At each end of a meter's scale something has to catch the pointer 3° past the last mark. The same piece should serve both ends, so we need 200,000 a year.

Datum: the axis of the ST2.2 screw that holds the piece, z 0 on the dial's face. The screw's head is 4.2 mm across. When the pointer is caught, its near edge runs in a straight line 3.45 mm from the screw's axis. It is 0.2 mm thick, with its underside at z 1.5. The contact lies 18 mm from the pointer's pivot, and the force there is under 1 mN.

On the side away from the pointer the dial has a 1.3 mm hole, 3 mm from the screw's axis. The dial is 0.5 mm thick, with 2 mm of free room behind it. Tightening the screw must not shift the stop.

With under 1 mN to carry, strength decides nothing here; position does. At 18 mm from the pivot, an error of 0.1 mm moves the stop by 0.3°.

A strip of 0.3 mm brass from a progressive die is enough. An eye of 4.2 mm, as wide as the screw's head, carries a leg 1.2 mm wide on both sides. One end bends up, with its outer face 3.45 mm from the screw, and reaches z 2.2. That is 0.5 mm above the pointer's top, so the pointer can't ride over it.

The other end bends down 1.2 mm as a tab into the dial's hole and stops the piece from turning with the screw. The leg points square at the pointer's edge, so the little play left sideways in the hole slides the upright along the pointer and hardly changes the angle. Along the leg, the tab in its round hole and the screw in its 2.4 mm hole both leave 0.1 mm either way. The stop can thus sit 0.3° off, and catches the pointer 2.7° to 3.3° past the last mark. As drawn, though, the tab's bend doesn't clear the hole: its inside radius begins 2.55 mm from the screw's axis, but at the tab's corners the hole's rim lies at 2.75 mm. Tightening the screw presses the bend onto the rim and can push the stop back, which the brief forbids. The hole must get a 0.3 mm chamfer at 45° on the dial's face; the bend is then free, with the same 0.1 mm of play. The piece is symmetrical about its leg and fits either end.

The part in FreeCAD (millimetres):

```python
"""Pointer stop."""

import FreeCAD as App
import Part
from FreeCAD import Vector
from math import cos, radians, sin

DIAL_SCREWS = [(-16, 9.5), (16, 9.5)]
SCREW_HOLE = 2.4
SWEEP = 90
POINTER_W = 0.4
OVERSWING, STOP_D, STOP_H, STOP_W = 3, 4.2, 2.2, 1.2
KEY_R = 3
KEY_DROP = 1.2
STRIP_T = 0.3
STOP_ANGLE = SWEEP / 2 + OVERSWING
STOP_REACH = DIAL_SCREWS[1][0] * cos(radians(STOP_ANGLE)) - DIAL_SCREWS[1][1] * sin(radians(STOP_ANGLE)) - POINTER_W / 2

t = STRIP_T


def point(y, z):
    return Vector(-STOP_W / 2, y, z)


def bend(y, z, radius, start, end):
    """Arc about (y, z) between two angles in degrees."""
    angles = [radians(a) for a in (start, (start + end) / 2, end)]
    return Part.Arc(*[point(y + radius * cos(a), z + radius * sin(a)) for a in angles]).toShape()


# A strip bent at an inner radius of one thickness
key_y = -KEY_R + 1.5 * t
stop_y = STOP_REACH - 2 * t
profile = Part.Wire([
    bend(key_y, -t, 2 * t, 180, 90),
    Part.makeLine(point(key_y, t), point(stop_y, t)),
    bend(stop_y, 2 * t, t, 270, 360),
    Part.makeLine(point(STOP_REACH - t, 2 * t), point(STOP_REACH - t, STOP_H)),
    Part.makeLine(point(STOP_REACH - t, STOP_H), point(STOP_REACH, STOP_H)),
    Part.makeLine(point(STOP_REACH, STOP_H), point(STOP_REACH, 2 * t)),
    bend(stop_y, 2 * t, 2 * t, 360, 270),
    Part.makeLine(point(stop_y, 0), point(key_y, 0)),
    bend(key_y, -t, t, 90, 180),
    Part.makeLine(point(-KEY_R + t / 2, -t), point(-KEY_R + t / 2, -KEY_DROP)),
    Part.makeLine(point(-KEY_R + t / 2, -KEY_DROP), point(-KEY_R - t / 2, -KEY_DROP)),
    Part.makeLine(point(-KEY_R - t / 2, -KEY_DROP), point(-KEY_R - t / 2, -t)),
])
strip = Part.Face(profile).extrude(Vector(STOP_W, 0, 0))

stop = Part.makeCylinder(STOP_D / 2, t).fuse(strip)
stop = stop.cut(Part.makeCylinder(SCREW_HOLE / 2, t)).removeSplitter()

result = stop
Part.show(result)
```
